A launch trolley runs along a 50.8 mm square rail standing on its corner, and needs an identical cross-frame at each end. From the rail's axis, x across and z up, each frame joins two 20 mm roller bars at x = ±51.7, with M5 threads 6 mm above and below z = 0; the bars must be adjustable sideways to set the rollers' play. On top it carries two cradle rails at z = 83, each screwed down with M4 at x = ±131. Foam pads under the aircraft, 38 mm wide at x = ±77.5, reach down to z = 46.5. M8 eye bolts at x = ±104, z = 32 pull 600 N each. Brake ropes of 6 mm at x = ±76, z = 6 pull 1,150 N each. A tail bar on M4 screws at z = 58 and 66 pulls 1,200 N. The yearly need is 200.

Both ends can share one flat outline, so I cut it by laser from 8 mm 6061-T6 and drill the tail bar's holes and the cradle threads, which enter the top edge. M4 leaves 2 mm of metal on either side there.

The throat follows the rail at 3 mm and is open below; the frame slides on from the rail's end. Two pockets with their floor at z = 43.5 clear the foam pads by 3 mm. The whole frame is 293 mm wide and 105 mm high.

The roller bars get slots of 7.5 x 5.7 mm. Each bar can be pushed up to the rail over a shim and then clamped, and two screws at each end stop it from turning.

The plate is loaded most at its middle. The tail bar pulls midway between the roller bars, where its screw holes leave 24 mm of height: 600 × 51.7 / 253 mm³ = 123 MPa. The eye bolts give 53 MPa beside the bars, but their bending runs on between the bars to the middle of the front frame, which has the same holes: 600 × 52.3 / 253 mm³ = 124 MPa. In the rear frame the brake ropes pull where they bend over the sloping lower edge, and can slide along it to x = 84.7, the point nearest their holes. This gives the most at the middle: 1,150 × 33.0 / 253 mm³ = 150 MPa. 6061-T6 yields at about 240 MPa.

The brake ropes bend over the edges of their 8 mm holes and over the plate's lower edge beneath them. Left square by the laser, these could cut the ropes and leave the trolley unbraked, so I round both to a radius of 2 mm on both faces.

The part in CadQuery (millimetres):

```python
"""Trolley frame, drawn flat: x across and y up from the rail's axis (the brief's z); z runs through the plate's thickness."""

import math
import cadquery as cq

RAIL = 50.8
RAIL_CORNER = RAIL / math.sqrt(2)
PLATE = 8
BRAKE_EYE, BRAKE_HOLE, ROPE_EDGE = (76, 6), 8, 2  # the last is the radius of the edges that the brake ropes bend over
PULLEY_X = 104
ROLLER_BEARING = (8, 22, 7)
ROLLER_PLAY, ROLLER_SLOT, BAR_SCREWS = 0.15, (7.5, 5.7), (-6, 6)  # each roller bar is pushed up to the rail over a shim, and two screws an end hold it so
BAR_X = RAIL_CORNER + (ROLLER_BEARING[1] / 2 + ROLLER_PLAY) * math.sqrt(2)
EYE_Z, CHEEK_SCREW_X, FRAME_TOP, FRAME_ROOM = 32, 131, 71, 3  # the frames keep this far from the rail and the landing pads
CHEEK = 3
CHEEK_INNER = 122
TAIL_BAR_Z = 62
TAIL_SCREWS = (-4, 4)
SEAT_Z = 150
PLY = 3
LONGERON_X = 76
SKID_X = 150
SKID_Z = -64
PAD = (38, 288, 31)
PAD_AT = (LONGERON_X + PLY / 2, 265)
PAD_Z = -72.5


def symmetric(half):
    """A whole outline from its right half, which runs upward."""
    return [*half, *((-x, y) for x, y in half[::-1] if x)]


CHEEK_Z = SEAT_Z + SKID_Z - CHEEK  # its underside
CHEEK_X = SKID_X + 0.5  # its inner face
CHEEK_THREADS = (
    cq.Workplane("XZ", origin=(0, CHEEK_Z, PLATE / 2))
    .pushPoints([(sx * CHEEK_SCREW_X, 0) for sx in (-1, 1)])
    .circle(4 / 2)
    .extrude(10)
)

throat = RAIL_CORNER + FRAME_ROOM * math.sqrt(2)
inner, outer = (PAD_AT[0] + sx * (PAD[0] / 2 + FRAME_ROOM + 2) for sx in (-1, 1))
floor = SEAT_Z + PAD_Z - PAD[2] - FRAME_ROOM
half = [(0, throat), (throat, 0), (throat - 10, -10), (throat + 2, -22), (64, -22), (CHEEK_X - 4, 50), (CHEEK_X - 4, CHEEK_Z), (CHEEK_INNER - 4, CHEEK_Z),
        (outer, floor), (inner, floor), (inner - 28, FRAME_TOP)]
frame = (
    cq.Workplane("XY")
    .polyline(symmetric(half))
    .close()
    .extrude(PLATE)
    # the corners at the ends of the ropes' lower edge stay sharp, so that its rounding stops there
    .edges("|Z")
    .filter(lambda e: (round(abs(e.Center().x), 3), round(e.Center().y, 3)) not in half[4:6])
    .fillet(3)
)
frame = (
    frame.faces(">Z")
    .workplane(origin=(0, 0, 0))
    .pushPoints([(sx * BAR_X, up) for sx in (-1, 1) for up in BAR_SCREWS])
    .slot2D(*ROLLER_SLOT)
    .cutThruAll()
    .pushPoints([(sx * BRAKE_EYE[0], BRAKE_EYE[1]) for sx in (-1, 1)])
    .hole(BRAKE_HOLE)
    .pushPoints([(sx * PULLEY_X, EYE_Z) for sx in (-1, 1)])
    .hole(8.5)
    .pushPoints([(0, TAIL_BAR_Z + up) for up in TAIL_SCREWS])
    .hole(4.2)
)
# the brake holes' rims, and the four longest edges, which lie beneath the ropes' holes
frame = (
    frame.edges()
    .filter(lambda e: e.Length() > 100 or (e.geomType() == "CIRCLE" and abs(e.radius() - BRAKE_HOLE / 2) < 0.01))
    .fillet(ROPE_EDGE)
)

result = frame.cut(CHEEK_THREADS)
```
